Please design the support that takes leads from a router's control box to the fixed end of a cable chain inside the base. It carries about 30 N of leads and hoses and never moves.

Origin: the box's back face, on the chain's centre line, at the level the chain stands on. The box has two M4 points 60 mm apart, 20 mm below that level. The leads leave it through a 48 mm hole centred 30 mm above. A cross tie lies 1232 to 1292 mm back, its top 2 mm below the level, with an M5 thread 40 mm left of centre at 1247 mm. A second tray starts at 1263 mm.

The chain's end link is 52 mm wide and held by two M4 screws 45 mm apart across the tray, at 1187 mm. Two 8 mm hoses come in from the left at 142 and 202 mm. We build 150 a year.

The leads need a floor and two sides over 1.2 m with support only at the ends. A folded trough gives both, since its walls stiffen the sheet. It is 112 mm wide outside and 30 mm high. That leaves 28 mm inside on each side of the chain's 52 mm link, so the hoses have room to bend in beside the leads.

Galvanised 2 mm sheet is laser-cut and folded, and needs no paint inside the base. At the box the floor narrows to an 80 mm tab that turns down 30 mm and takes the two M4 screws. The walls start 20 mm back from the box, clear of that bend. At the far end the trough rests on the tie with one screw, and stops at 1261 mm, 2 mm before the next tray.

The chain's holes are 5.4 mm for press-in nuts, so the link is screwed from above. Two 14 mm holes in the left wall take rubber grommets for the hoses.

The model, in FreeCAD:

```python
"""Y front tray. Leads from the control box to the chain's fixed end; the origin is on the box's back."""

import math

import FreeCAD as App
import Part
from FreeCAD import Vector

DOWN = Vector(0, 0, -1)
RIGHT = Vector(1, 0, 0)
AFT = Vector(0, 1, 0)


def both(half, about=0):
    return (about - half, about + half)


def spots(*axes):
    """Every point of a grid; each of x, y and z is one value or several."""
    xs, ys, zs = (a if isinstance(a, tuple) else (a,) for a in axes)
    return [Vector(x, y, z) for x in xs for y in ys for z in zs]


CLEARANCE = {3: 3.4, 4: 4.5, 5: 5.5, 6: 6.6, 8: 9, 10: 11}
CLINCH = dict(hole=5.4, shank=0.9, d=7.9, h=2)  # self-clinching nut M4
CHAIN = dict(w=52, h=36, inner_w=38, inner_h=29, end_l=50, screws=45, clamp_l=14)
FRAME_L = 2900
TIE_TUBE = dict(w=60, h=40, wall=5)
MID_Y = FRAME_L / 2
TRAY_TIE_Z = 338
FRONT_TIE_Z = 90
COVER_HOLE = 6
UNION_YS = (330, 390)
TRAY_T = 2
Y_CHAIN_X = 250
Y_CHAIN_FIXED = 1375
Y_TRAY = dict(w=112, h=30, tab=30, tab_w=80, tab_screws=60, lap=14)
TIE_SCREW_X, TIE_SCREW_Y = Y_CHAIN_X - 40, 15
BOX_T = 2
BOX_H = 355
BOX_DEPTH = 178
BOX_X = 60
BOX_RIM_Y = 10
BOX_BOTTOM = FRONT_TIE_Z + TIE_TUBE["h"] / 2
BOX = Vector(BOX_X, BOX_RIM_Y + BOX_DEPTH - BOX_T, BOX_BOTTOM + BOX_H / 2)
TRAY_Z = TRAY_TIE_Z + TIE_TUBE["h"] / 2 + TRAY_T
SMALL_GROMMET = 14


def holes(places, into, d, depth):
    """Cutters for round holes."""
    return [Part.makeCylinder(d / 2, depth, place, into) for place in places]


def rounded(corners, radii):
    """A polygon whose corners each have a radius, or 0."""
    bends = []
    for i, (corner, radius) in enumerate(zip(corners, radii)):
        if not radius:
            bends.append([corner])
            continue
        back = (corners[i - 1] - corner).normalize()
        ahead = (corners[(i + 1) % len(corners)] - corner).normalize()
        half = back.getAngle(ahead) / 2
        reach = radius / math.tan(half)
        middle = (back + ahead).normalize() * (radius / math.sin(half) - radius)
        bends.append([corner + back * reach, corner + middle, corner + ahead * reach])
    edges = []
    for bend, following in zip(bends, bends[1:] + bends[:1]):
        if len(bend) == 3:
            edges.append(Part.Arc(*bend).toShape())
        edges.append(Part.LineSegment(bend[-1], following[0]).toShape())
    return Part.Face(Part.Wire(edges))


def channel(width, depth, t, y):
    """A U section at y, open upward, with the outside of its back on z = -t."""
    x, top = width / 2, depth - t
    outside = [(-x, top), (-x, -t), (x, -t), (x, top)]
    inside = [(x - t, top), (x - t, 0), (t - x, 0), (t - x, top)]
    corners = [Vector(px, y, pz) for px, pz in outside + inside]
    return rounded(corners, [0, 2 * t, 2 * t, 0, 0, t, t, 0])


def angle(length, drop, t, x):
    """An L section at x, with its outer corner on the x axis."""
    corners = [(length, 0), (0, 0), (0, -drop), (t, -drop), (t, -t), (length, -t)]
    return rounded([Vector(x, py, pz) for py, pz in corners], [0, 2 * t, 0, 0, t, 0])


TRAY_TAB_SCREWS = spots(both(Y_TRAY["tab_screws"] / 2), 0, 10 - Y_TRAY["tab"])
Y_TRAY_AT = Vector(Y_CHAIN_X, BOX.y + BOX_T, TRAY_Z)
Y_TRAY_SCREWS = spots(TIE_SCREW_X - Y_CHAIN_X, tuple(y - Y_TRAY_AT.y for y in (*both(TIE_SCREW_Y, MID_Y), FRAME_L - TIE_TUBE["w"] / 2 - TIE_SCREW_Y)), 0)
HOSE_HOLES = spots(-Y_TRAY["w"] / 2, tuple(y - Y_TRAY_AT.y for y in UNION_YS), Y_TRAY["h"] / 2)

start, end = 10 * TRAY_T, Y_TRAY_SCREWS[0].y + Y_TRAY["lap"]
trough = channel(Y_TRAY["w"], Y_TRAY["h"], TRAY_T, start).extrude(AFT * (end - start))
tab = angle(start, Y_TRAY["tab"], TRAY_T, -Y_TRAY["tab_w"] / 2).extrude(RIGHT * Y_TRAY["tab_w"])
trough = trough.fuse(tab).removeSplitter()

cutters = holes(TRAY_TAB_SCREWS, AFT, CLEARANCE[4], TRAY_T)
cutters += holes(Y_TRAY_SCREWS[:1], DOWN, COVER_HOLE, TRAY_T)
cutters += holes(spots(both(CHAIN["screws"] / 2), Y_CHAIN_FIXED - Y_TRAY_AT.y, 0), DOWN, CLINCH["hole"], TRAY_T)
cutters += holes(HOSE_HOLES, RIGHT, SMALL_GROMMET, TRAY_T)

result = trough.cut(cutters)
Part.show(result)
```
